This part carries one motor of a racing quadcopter between the two upright plates of an arm. Datum: the motor's axis, with x outward along the arm.

- Arm plates: 1.5 mm thick, held 30 mm apart by cross spacers and screws. Each has two slots, 5.47 mm long and 2.2 mm high, centred at x = -5.25 and +5.25.
- Motor foot: 24 mm round, with M3 threads at radius 8 (45 and 225 degrees) and radius 9.5 (135 and 315 degrees). The threads are 3 mm deep and the screws 5 mm long.
- Air holes in the motor: 4 mm, at radius 9.3, at -90, 0 and 90 degrees. They must stay open.
- The shaft's end and a 6 mm clip hang up to 2.1 mm below the foot.
- Load: 4.8 N upward and 0.056 N m about the axis.
- The joint to the plates must not rattle.
- Quantity: 4,000 a year.

Rattle is the main risk, since the slots are 0.2 mm higher than a 2 mm sheet. I therefore make the body 30.2 mm wide, 0.2 mm more than the spacers. The cross screws then spring both plates on to its shoulders. The edge between each pair of tabs is cut back 0.8 mm, so only the outer shoulders bear and the plates can flex between them.

The pad is routed from 2 mm black G10 glass-epoxy sheet, which leaves exactly 3 mm of a 5 mm screw for the motor's thread. Four tabs, 5.5 mm long, press into the 5.47 mm slots and end level with the plates' outer faces. Their corners are rounded 0.5 mm to lead in, and their roots have 0.8 mm cutter reliefs.

An 8 mm centre hole clears the clip. Three 4 mm holes continue the motor's air passages, and the screw holes are 3.2 mm.

The model, in build123d:

```python
"""Motor pad."""

from math import cos, radians, sin
from build123d import *

SHEET, PAD_SHEET = 1.5, 2
TAB_LEAD_IN = 0.5
CUT_R = 0.8  # least inside radius of a routed plate
M3_CLEAR = 3.2
ARM_STANDOFF_L = 30
ARM_NIP = 0.2  # the motor pad is so much wider than the standoffs: the cross screws spring the plates on to its shoulders
ARM_GAP = ARM_STANDOFF_L + ARM_NIP
PAD_BACK, PAD_SIDE, PAD_NOSE = -13.5, 12, 16.5  # from the motor's axis
PAD_TAB, PAD_TAB_AT = 5.5, 5.25
PAD_BORE = 8
MOTOR_CROSS = (16, 19)  # standard 22xx foot, 4 x M3
MOTOR_CROSS_TURN = 45
BASE_VENT_D = 4
BASE_VENT_R = 9.3
MOTOR_HOLES = [(MOTOR_CROSS[k % 2] / 2 * cos(radians(MOTOR_CROSS_TURN + 90 * k)), MOTOR_CROSS[k % 2] / 2 * sin(radians(MOTOR_CROSS_TURN + 90 * k))) for k in range(4)]
BASE_VENTS = [(BASE_VENT_R * cos(radians(a)), BASE_VENT_R * sin(radians(a))) for a in (-90, 0, 90)]

half = ARM_GAP / 2
with BuildPart() as pad:
    with BuildSketch():
        with BuildLine():
            Polyline((PAD_SIDE, half), (PAD_BACK, half), (PAD_BACK, -half), (PAD_SIDE, -half))
            ThreePointArc((PAD_SIDE, -half), (PAD_NOSE, 0), (PAD_SIDE, half))
        make_face()
        with GridLocations(2 * PAD_TAB_AT, 0, 2, 1):
            RectangleRounded(PAD_TAB, ARM_GAP + 2 * SHEET, TAB_LEAD_IN)
        with GridLocations(2 * PAD_TAB_AT + PAD_TAB + 2 * CUT_R, ARM_GAP, 2, 2):
            Circle(CUT_R, mode=Mode.SUBTRACT)
        with GridLocations(0, ARM_GAP, 1, 2):  # only the outer shoulders bear, so the plates can spring between them
            SlotOverall(2 * PAD_TAB_AT - PAD_TAB, 2 * CUT_R, mode=Mode.SUBTRACT)
        Circle(PAD_BORE / 2, mode=Mode.SUBTRACT)
        with Locations(BASE_VENTS):  # air for the motor
            Circle(BASE_VENT_D / 2, mode=Mode.SUBTRACT)
        with Locations(MOTOR_HOLES):
            Circle(M3_CLEAR / 2, mode=Mode.SUBTRACT)
    extrude(amount=PAD_SHEET)

result = pad.part
```
